Each rotor of a camera drone needs a housing that keeps rain and fingers off the motor's lower half and shows the side lights. Datum: the rotor's axis, z = 0 at mid-height of the motor's carrier; x points away from the hull; mm.
- Carrier: 34 wide, 18 high, slides in from the hull's side. Its nose is a 26 radius with four M2.5 threads at ±32° from x, z ±5. It takes all motor loads.
- Motor: 45 diameter, from z 9 to 43.5; its top must stay clear for the propeller.
- Arm: its end is hollowed with 0.2 play, over z ±20, for a barrel of 57 diameter up to z ±8 that curves in to 55.7 at z 20 and 56.1 at z -20.
- Closing cap: 49.0 diameter, z -36 to -32.5.
- Light guides: on each side (±y) two tongues about 18.4 × 2.1, at z ±5, flush with the outside.
- Only air and handling loads. Visible, outdoors.
- 600 a year.

Since the carrier takes the motor's loads, this is only a fairing, and mass at the arm's end is worth saving. I sinter it in PA12 with a 1.3 mm wall, then sand and paint it. Its side port, slits and inward land would need several slides in a mould.

The barrel is 57 mm across at the waist to suit the arm and 72 mm high, open at both ends. It narrows to 50 mm at the top, which leaves 1.2 mm round the motor, and to 52 mm at the foot, where the bore of 49.4 mm takes the cap.

The wall is too thin for screw heads, so over the carrier's nose it thickens inward to 2.5 mm. The heads sink 1 mm and bear on the 1.5 mm that remains. A port of 35 × 20 mm lets the carrier in with 0.5 mm at each side and 1 mm above and below. Two slits on each side, 19 × 2.5 mm, take the light guides with 0.2 mm to spare.

The model, in CadQuery:

```python
"""Pod."""

import math

import cadquery as cq

SIDES = (-1, 1)  # right, left
CLEAR = {2: 2.4, 2.5: 2.9, 3: 3.4, 4: 4.5, 5: 5.5}
POD_H, POD_D, POD_TOP_D, POD_FOOT_D, POD_BELT = 72, 57, 50, 52, 8
POD_SEAM_W, POD_SEAM_DEPTH = 0.6, 0.25  # the line round its waist
POD_WALL, POD_LAND_T = 1.3, 2.5  # the barrel is only a fairing; it is thicker where it is screwed to the seat
SEAT_NOSE_R = POD_D / 2 - POD_LAND_T
POD_PORT_W, POD_PORT_H, POD_PORT_R = 35, 20, 2  # where the motor seat enters
POD_SCREW_ANGLE, POD_SCREW_Z, POD_SCREW_SINK_D, POD_SCREW_SINK = 32, 5, 5.4, 1
SLIT_L = 19
SLIT_W = 2.5
SLIT_Z = 5
SEAT_W = 34
SEAT_H = 18


def arc_middle(r, end):
    """The middle of the arc that leaves the belt upright and ends at radius end: its radius and its height."""
    inset, rise = r - end, POD_H / 2 - POD_BELT
    bend = (inset**2 + rise**2) / (2 * inset)
    half = math.asin(rise / bend) / 2
    return r - bend * (1 - math.cos(half)), POD_BELT + bend * math.sin(half)


def pod_outside(grow=0.0):
    """The pod's barrel."""
    r, top, foot, z = POD_D / 2 + grow, POD_TOP_D / 2 + grow, POD_FOOT_D / 2 + grow, POD_H / 2
    top_x, top_z = arc_middle(r, top)
    foot_x, foot_z = arc_middle(r, foot)
    return (
        cq.Workplane("XZ")
        .moveTo(0, -z)
        .lineTo(foot, -z)
        .threePointArc((foot_x, -foot_z), (r, -POD_BELT))
        .lineTo(r, POD_BELT)
        .threePointArc((top_x, top_z), (top, z))
        .lineTo(0, z)
        .close()
        .revolve(360, (0, 0), (0, 1))
    )


def pod_screw(side, z):
    """A screw hole with its sink, from the outside of the barrel inwards."""
    face = cq.Workplane("YZ", origin=(POD_D / 2 - POD_SCREW_SINK, 0, z))
    hole = face.circle(CLEAR[2.5] / 2).extrude(-4)
    sink = face.circle(POD_SCREW_SINK_D / 2).extrude(2)
    return hole.union(sink).rotate((0, 0, 0), (0, 0, 1), side * POD_SCREW_ANGLE)


land = (
    cq.Workplane("XY")
    .box(POD_D, SEAT_W, SEAT_H, centered=(False, True, True))
    .cut(cq.Workplane("XY").circle(SEAT_NOSE_R).extrude(SEAT_H / 2, both=True))
)
room = pod_outside(-POD_WALL).cut(land)

seam = (
    cq.Workplane("XY", origin=(0, 0, -POD_SEAM_W / 2))
    .circle(POD_D / 2 + 1)
    .circle(POD_D / 2 - POD_SEAM_DEPTH)
    .extrude(POD_SEAM_W)
)
port = (
    cq.Workplane("YZ")
    .rect(POD_PORT_W, POD_PORT_H)
    .extrude(-POD_D)
    .edges("|X")
    .fillet(POD_PORT_R)
)
slits = (
    cq.Workplane("XZ")
    .pushPoints([(0, -SLIT_Z), (0, SLIT_Z)])
    .slot2D(SLIT_L, SLIT_W)
    .extrude(POD_D, both=True)
)

pod = pod_outside().cut(room).cut(seam).cut(port).cut(slits)
for j in SIDES:
    for k in SIDES:
        pod = pod.cut(pod_screw(j, k * POD_SCREW_Z))

result = pod
```
